- Closes the top of a robot's base around the foot of its column. 500 a year; it must match the painted plastic covers beside it.
- Datum: column axis, and the top of the steel bridge below.
- Cover shells leave a round opening of 170 mm radius. Their top is 16 mm above the bridge, their underside 13 mm. They go on after this part and may hold it down.
- Column: 85 mm across, with four 5 mm gussets on the diagonals reaching 102 mm, at foot and top alike. 3 mm weld beads at the foot.
- The column arrives welded, so this part must pass down over it.
- Column flange: 216 mm across, 8 mm high on the bridge.
- A buzzer must be heard through it. A flat radio antenna sticks beneath.

The part has to let radio through, match painted plastic covers and need no screws. That points to a PC-ABS moulding with a 3 mm top, from a plain two-plate mould.

Its visible disc has a 168 mm radius and leaves an even 2 mm gap to the shells. A lip below runs out to 176 mm, with its top 12.5 mm above the bridge. The shells close over it with 0.5 mm to spare and keep the deck in.

The centre opening follows column and gussets with 1 mm all round, so the deck slides down from the top. Its inner corners are rounded to 4 mm to clear the weld beads. A ring-shaped rib underneath stands on the bridge and surrounds the flange with about 0.6 mm of play at its foot, which centres the deck. A 6 mm hole lets the buzzer out.

The part in OpenSCAD (millimetres):

```openscad
// Deck. z counts from the floor, and the top of the bridge lies at FLANGE_Z = 129.

$fn = 360;
eps = 0.01;

WALL = 3;  // as in the covers beside it
DECK_Z = 145;
DECK_R = 168;
DECK_PLAY = 1;  // round the column and its gussets
DECK_WELD_R = 4;  // the corners that clear their welds
DECK_LIP_R = 176;
DECK_LIP_Z = [139, 141.5];
BUZZER_HOLE = [-40, 110, 6];  // x, y, diameter
COLUMN_D = 85;
GUSSET_REACH = 102;
GUSSET_T = 5;
GUSSET_ANGLES = [45, 135, 225, 315];
FLANGE_Z = 129;
FLANGE_D = 216;
DECK_RIB_R = FLANGE_D / 2 + 1.3;  // the deck is centred by a rib round the flange

under = DECK_LIP_Z[0];
lip = DECK_LIP_Z[1];

// A closed outline of [radius, height] points
module half_section() {
    rim = [
        [DECK_R - 0.1, DECK_Z],
        [DECK_R, lip],
        [DECK_LIP_R - 0.1, lip],
        [DECK_LIP_R, under],
        [DECK_R - 2.7, under],
        [DECK_R - 2.8, DECK_Z - WALL]
    ];
    rib = [  // stands on the bridge
        [DECK_RIB_R + 1, DECK_Z - WALL],
        [DECK_RIB_R + 0.7, FLANGE_Z],
        [DECK_RIB_R - 0.7, FLANGE_Z],
        [DECK_RIB_R - 1, DECK_Z - WALL]
    ];
    polygon(concat([[0, DECK_Z]], rim, rib, [[0, DECK_Z - WALL]]));
}

// it slips down over the column and its gussets
module openings() {
    slot_w = GUSSET_T + 2 * DECK_PLAY;

    // rounds only the inner corners, where the slots meet the circle
    offset(r = -DECK_WELD_R) offset(delta = DECK_WELD_R) {
        circle(COLUMN_D / 2 + DECK_PLAY);
        for (angle = GUSSET_ANGLES)
            rotate(angle)
                translate([0, -slot_w / 2])
                    square([GUSSET_REACH + DECK_PLAY, slot_w]);
    }
    translate([BUZZER_HOLE[0], BUZZER_HOLE[1]])
        circle(d = BUZZER_HOLE[2]);
}

module deck() {
    difference() {
        rotate_extrude() half_section();
        translate([0, 0, DECK_Z - WALL - eps])
            linear_extrude(WALL + 2 * eps) openings();
    }
}

deck();
```
